Sixteen piston heads rest on a moving plate in a pipette. Two rubber strips lie on the heads, and the part wanted here presses the strips down, so that no piston lags when the motion reverses.

Origin: the drive screw's axis, at the top of the plate's four screw bosses; z up.
- Strips: 4 × 32 mm, 1.5 thick, centred on x = ±10, upper faces at z = 0, to be stuck on. Each of the eight heads under a strip, y = ±2 to ±14, pushes up with about 3 N.
- Bosses Ø4.4 at (±4.3, ±6.2), for 2.2 mm screws.
- Drive screw Ø3 through the middle.
- Guide bosses Ø8 at (0, ±12.5) rise to z = 3.7, and a flag stands beyond one of them, up to y = 18.8.
- Fixed screw heads at (±8, ±8) come down to z = 1.7 at the top of the stroke.

It must stay flat within a few hundredths. 3,000 a year.

Stiffness in very little height decides this one. With 1.7 mm to the fixed screw heads, a plastic plate would bend under the end pistons, so I use 5052 aluminium sheet, 1.21 mm thick, which leaves 0.5 mm of air. It is flat, so a laser cuts it without any tool.

The outline is 24 × 32 mm, the same length as the strips and level with their outer edges. Two notches, 14 mm wide, open at the ends for the guide bosses and the flag, which leaves an H. They reach in to y = ±8.3. The Ø8 bosses begin at y = ±8.5, and if the notches ended there too, the plate could catch on a boss and not lie flat. The 0.2 mm of air still leaves 0.85 mm beside the screw holes. Each of its arms is 5 mm wide and overhangs the notch by 7.7 mm. The two end pistons on an arm give 3 × 1.7 + 3 × 5.7 = 22 N mm, or 18 MPa at the arm's root, and the arm itself bends by less than 0.01 mm. The middle of the plate bends more: the 24 N under each strip act 5.7 mm outside the screws, and these 137 N mm give just under 50 MPa across the screw holes and lift the strips by up to 0.03 mm. In all that is under 0.04 mm, still a few hundredths.

The centre hole is Ø4 for the drive screw. Four 2.5 mm holes take the screws, close to the middle where the bosses are.

The part in CadQuery (millimetres):

```python
"""Piston keeper. The drive screw's axis stands at y = AXIS_Y, not at the origin; z = 0 is the top of the screw bosses."""

import cadquery as cq

CLEAR_D = 2.5
PAD_CORNER = 1.5
AXIS_Y = -3
BANK_X = 10
PISTON_PAD = (4, 32, 1.5)
LEAD_D = 3
KEEPER_T = 1.21
GUIDES = [(0, AXIS_Y - 12.5), (0, AXIS_Y + 12.5)]
KEEPER_SCREWS = [(sx * 4.3, AXIS_Y + sy * 6.2) for sx in (1, -1) for sy in (1, -1)]

guide_notches = (
    cq.Workplane("XY")
    .pushPoints([(0, AXIS_Y + (y - AXIS_Y) * 1.1) for _, y in GUIDES])
    .rect(14, 10.9)  # the inner edges stay 0.2 clear of the guide bosses
    .extrude(KEEPER_T)
    .edges("|Z")
    .fillet(2)
)

keeper = (
    cq.Workplane("XY")
    .center(0, AXIS_Y)
    .rect(2 * BANK_X + PISTON_PAD[0], PISTON_PAD[1])
    .extrude(KEEPER_T)
    .edges("|Z")
    .fillet(PAD_CORNER)
    .cut(guide_notches)
    .faces(">Z")
    .workplane(origin=(0, 0, 0))
    .pushPoints([(0, AXIS_Y)])
    .hole(LEAD_D + 1)
    .pushPoints(KEEPER_SCREWS)
    .hole(CLEAR_D)
)

result = keeper
```
